The still end of a light cable chain has to be held beside a machine base while its other end runs 160 mm at 0.4 m/s. Take the chain's last pivot, the base's side face and the base's top as datums: the chain end has an upward mounting face 36 mm above the top, with M4 threads 15 and 26 mm behind the pivot and 48 mm out; a cable clamp under the same level takes two M4 screws 57 mm behind, 38 and 58 mm out. The base's side has M4 threads 44 and 61 mm behind and 12 mm below its top. Between them hangs a cover whose wall is 28 mm out and whose lower edge slopes in to about 4 mm above the base's top. Make 150 a year, for indoor use.

The bracket has to pass under the cover and rise outside it, so its section is a crank: a foot on the base's side, a step outward, an upright web and a shelf on top of the chain end. Three bends in one 3 mm S355 sheet do that without welding. The moving chain tugs at a shelf reaching well out from the base, so I prefer steel to aluminium for stiffness.

The step runs about level with the base's top, some 3 mm under the cover's edge. The web stands 0.8 mm outside the cover's wall, which keeps the reach short. Foot and web are 31 mm long, enough for two screws 17 mm apart.

The shelf is 61 mm long, so one piece carries both chain and clamp and their distance can't drift. It widens at the clamp. A 3 mm relief notch at the front of the web keeps the bend from tearing into the shelf. The shelf's four holes are countersunk, and the whole is nickel-plated against rust. The clamp's inner hole, 38 mm out, starts only 1 mm from the shelf's bend, and its countersink runs 1.3 mm into it. Cut in the flat sheet it would be pulled out of round, so this hole is drilled and countersunk after bending, before the plating. That costs one more setting at the drill for each bracket; the shelf's other three holes lie clear of the bend and are made in the flat sheet.

The part in build123d (millimetres):

```python
"""Lower chain bracket.

x runs to the rear from the chain's last pivot. y = 0 lies 32 mm inside the base's side face, and -y points outward.
z = 0 lies 84 mm above the base's top, and z points up.
"""

from dataclasses import dataclass
from build123d import *

AXIS_Z = 106
REAR = (1, 0, 0)
FAR = (0, 1, 0)
UP = (0, 0, 1)
DOWN = (0, 0, -1)
SIDES = (-1, 1)
PITCH = {2: 0.4, 2.5: 0.45, 3: 0.5, 4: 0.7, 5: 0.8, 6: 1, 8: 1.25}
LEAD_IN = 0.3
BASE_T = 22
BASE_TOP = BASE_T - AXIS_Z
BASE_REAR_W = 64
CHAIN_X = 348
CHAIN_Y = -80
CHAIN_LOW = -58
LINK_H = 20
LINK_W = 22
CHAIN_SCREWS = (15, 26)
BRACKET_T = 3
BRACKET_REACH = -97
WEB_X, WEB_L, WEB_Y, WEB_SCREW_X, SIDE_SCREW_Z = 385, 31, -62.3, (392, 409), -96
CLAMP_X = 405
CLAMP_SCREWS = 20


def outline(corners, plane=Plane.XY):
    """A polygon; a third number on a corner is its radius, or its chamfer if negative."""
    with BuildSketch(plane) as sketch:
        Polygon(*[c[:2] for c in corners], align=None)
        for u, v, size in (c for c in corners if len(c) == 3 and c[2]):
            corner = sketch.vertices().sort_by_distance((u, v, 0))[0]
            fillet(corner, size) if size > 0 else chamfer(corner, -size)
    return sketch.sketch


def along_x(corners, x0, x1, mode=Mode.ADD):
    extrude(outline(corners, Plane.YZ.offset(x0)), x1 - x0, dir=REAR, mode=mode)


def along_z(corners, z0, z1, mode=Mode.ADD):
    extrude(outline(corners, Plane.XY.offset(z0)), z1 - z0, dir=UP, mode=mode)


def boss(d, start, way, length, mode=Mode.ADD):
    with Locations(Plane(start, z_dir=way)):
        Cylinder(d / 2, length, align=(Align.CENTER, Align.CENTER, Align.MIN), mode=mode)


@dataclass
class Holes:
    """Like holes: their mouths, the way in, and the size; a thread is drawn at its major diameter."""
    name: str
    at: list
    way: tuple
    d: float
    depth: float
    kind: str = "drill"  # drill, flat, tap or ream
    through: bool = False
    counterbore: tuple = (0, 0)
    countersink: float = 0
    pitch: float = 0

    def __post_init__(self):
        if self.kind == "tap":
            self.pitch = self.pitch or PITCH[self.d]
        if self.kind == "ream":
            self.countersink = round(self.d + 2 * LEAD_IN, 1)

    @property
    def core(self):
        """The drill that goes before the tap or reamer."""
        return round((self.d - {"tap": self.pitch, "ream": 0.2 if self.d < 10 else 0.3}.get(self.kind, 0)) * 20) / 20

    @property
    def drilled(self):
        return self.depth + (0 if self.through else {"tap": 2 * self.pitch, "ream": 0.6}.get(self.kind, 0))

    def seats(self, place, sunk=0.0):
        """Where a fastener's head bears."""
        way = Vector(self.way)
        return [place * Plane(Vector(p) + way * (self.counterbore[1] + sunk), z_dir=-way).location for p in self.at]


def drill(*groups):
    for holes in groups:
        for mouth in holes.at:
            boss(holes.d, mouth, holes.way, holes.depth, Mode.SUBTRACT)
            if holes.drilled > holes.depth:
                boss(holes.core, mouth, holes.way, holes.drilled, Mode.SUBTRACT)
            if holes.counterbore[0]:
                boss(holes.counterbore[0], mouth, holes.way, holes.counterbore[1], Mode.SUBTRACT)
            if holes.countersink:
                with Locations(Plane(mouth, z_dir=holes.way)):
                    Cone(holes.countersink / 2, 0, holes.countersink / 2, align=(Align.CENTER, Align.CENTER, Align.MIN), mode=Mode.SUBTRACT)


def folded(path, t):
    """The section of a sheet along its mid line, bent at an inner radius of one thickness."""
    points = [Vector(*p) for p in path]
    normals = [Vector(-(b - a).Y, (b - a).X).normalized() for a, b in zip(points, points[1:])]
    faces = []
    for side in SIDES:
        face = []
        for point, before, after in zip(points, normals[:1] + normals, normals + normals[-1:]):
            corner = point + (before + after) / (1 + before.dot(after)) * side * t / 2
            bend = before.cross(after).Z * side
            face.append((corner.X, corner.Y, 0 if abs(bend) < 1e-9 else t if bend > 0 else 2 * t))
        faces.append(face)
    return faces[0] + faces[1][::-1]


LOWER_Z = CHAIN_LOW + LINK_H / 2
SHELF_Y = CHAIN_Y + LINK_W / 2 + 1.5
SIDE_Y = -(BASE_REAR_W + BRACKET_T) / 2
LOWER_PATH = [(BRACKET_REACH, LOWER_Z + BRACKET_T / 2), (WEB_Y, LOWER_Z + BRACKET_T / 2), (WEB_Y, BASE_TOP - 1), (SIDE_Y, BASE_TOP - 1), (SIDE_Y, SIDE_SCREW_Z - 7)]
SHELF_BOLTS = [(x, CHAIN_Y) for x in CHAIN_SCREWS] + [(CLAMP_X - CHAIN_X, CHAIN_Y + s * CLAMP_SCREWS / 2) for s in SIDES]
LOWER_HOLES = {
    "shelf": Holes("chain and clamp screws", [(x, y, LOWER_Z + BRACKET_T) for x, y in SHELF_BOLTS], DOWN, 4.5, BRACKET_T, through=True, countersink=9),  # the last, next to the bend, is drilled and countersunk after bending
    "foot": Holes("base screws", [(x - CHAIN_X, SIDE_Y - BRACKET_T / 2, SIDE_SCREW_Z) for x in WEB_SCREW_X], FAR, 4.5, BRACKET_T, through=True),
}


def shelf(edge, reach, rear):
    """The outline at a chain end, out to edge, and at its clamp, out to reach."""
    clamp = CLAMP_X - CHAIN_X
    return [(7, SHELF_Y, 1.5), (7, edge, 1.5), (clamp - 16, edge, 4), (clamp - 10, reach, 3), (rear, reach, 3)]


front, rear = WEB_X - CHAIN_X, WEB_X + WEB_L - CHAIN_X
with BuildPart() as bracket:
    along_x(folded(LOWER_PATH, BRACKET_T), 0, rear)
    along_z(shelf(CHAIN_Y - LINK_W / 2, BRACKET_REACH + 1, rear) + [(rear, 0), (front, 0), (front, SHELF_Y - 3, 1.4), (front - BRACKET_T, SHELF_Y - 3, 1.4), (front - BRACKET_T, SHELF_Y)], -AXIS_Z, AXIS_Z, Mode.INTERSECT)
    drill(*LOWER_HOLES.values())

result = bracket.part
```
